An upright servo motor beside a robot gets stepped on and has parts dropped on it, so a guard has to lie over it. Four posts, 14 mm thick and tapped M6 in their tops, stand at x and y = ±74 mm from the motor's axis and end 6 mm above the motor. The motor is 130 mm square, and its cable sockets stand out on the −y side to 83 mm. A person's foot brings 1,000 N; 40 guards are made a year.

With posts on all four corners, a flat plate is enough. I cut it by laser from 10 mm S235, 207 × 202 mm, with 6 mm corners and four 6.6 mm holes for M6 screws.

Taken as a simple beam between the posts, 1,000 N in the middle gives 37 N m, and 37,000/(202×10²/6) = 11 MPa. It sinks a few hundredths of a millimetre, so it can't touch the motor's encoder 6 mm below.

The plate is not centred. On the −y side it reaches 110 mm and covers the sockets. On +x and +y it ends at 92 mm, and on −x at 115. It is small enough to tumble, which takes the sharp edges off without handwork.

CAD program (CadQuery, mm):

```python
"""Guard plate."""

import cadquery as cq

CLEARANCE = {3: 3.4, 4: 4.5, 5: 5.5, 6: 6.6, 8: 9, 10: 11, 12: 13.5, 16: 18, 20: 22}

GUARD_T = 10
POST_POINTS = [(-74, -74), (-74, 74), (74, 74), (74, -74)]

plate = (
    cq.Workplane("XY", origin=(-115, -110, 0))
    .box(115 + 92, 110 + 92, GUARD_T, centered=False)
    .edges("|Z")
    .fillet(6)
    .faces(">Z")
    .workplane(origin=(0, 0, GUARD_T))
    .pushPoints(POST_POINTS)
    .hole(CLEARANCE[6])
)

result = plate
```
